One screw keeps a drone's arm tube from turning in its socket, but the tube's 1 mm wall can't hold a thread. This part provides the thread inside the tube.

Interfaces, from the tube's axis:
- tube bore 33 mm in diameter, hole in the wall 9 mm from the tube's end;
- M3 x 8 screw, radial, with its head seated 19.2 mm from the axis and tightened to 0.3 N m;
- motor leads slide past, and no screw tip may stand out to chafe them; keep everything at least 8 mm from the axis.

The nut must stay in place when the screw is out, since it can't be reached once the tube is in its socket. 1,200 a year.

A plain nut would touch a round bore on two corners and press into the laminate. This one is a saddle: its outer face is milled to 16.45 mm radius, which leaves 0.05 mm for adhesive in the 33 mm bore.

At 0.3 N m the screw pulls with roughly 0.3 / (0.2 × 0.003) = 500 N. That pull draws the saddle outward against the wall, so the bond only has to hold it while the screw is out. On the 78 mm² of face left by the hole and the rounded corners, the pressure is about 6 MPa.

The thickness of 5.5 mm comes from the screw. Its tip ends 11.2 mm from the axis and the saddle's flat inner face lies at 10.95 mm, so it has about 5 mm of thread and nothing stands out. The corners along the tube are rounded by 1 mm. The inner face's two end edges, which the leads slide across, could cut the insulation if left sharp, so they are rounded by 1 mm too. 6061 is strong enough for this and mills easily.

The part in CadQuery (millimetres):

```python
"""Tube nut. A saddle about the tube's axis, bonded inside it: the thin walls of socket and tube can't carry a thread."""

import cadquery as cq

ARM_D = 35
TUBE_WALL = 1
TUBE_NUT_W, TUBE_NUT_L, TUBE_NUT_T, BOND_LINE = 10, 10, 5.5, 0.05
TUBE_NUT_R = ARM_D / 2 - TUBE_WALL - BOND_LINE

block = cq.Workplane("XY", origin=(0, TUBE_NUT_R - TUBE_NUT_T, 0)).box(
    TUBE_NUT_W, 2 * TUBE_NUT_T, TUBE_NUT_L, centered=(True, False, True)
)

saddle = (
    cq.Workplane("XY")
    .circle(TUBE_NUT_R)
    .extrude(TUBE_NUT_L / 2, both=True)
    .intersect(block)
    .edges("|Z")
    .edges(">Y")
    .fillet(1)
    .faces("<Y")
    .edges()
    .fillet(1)  # the motor leads slide across the inner face
    .cut(cq.Workplane("XZ").circle(1.5).extrude(-ARM_D))  # M3
)

result = saddle
```
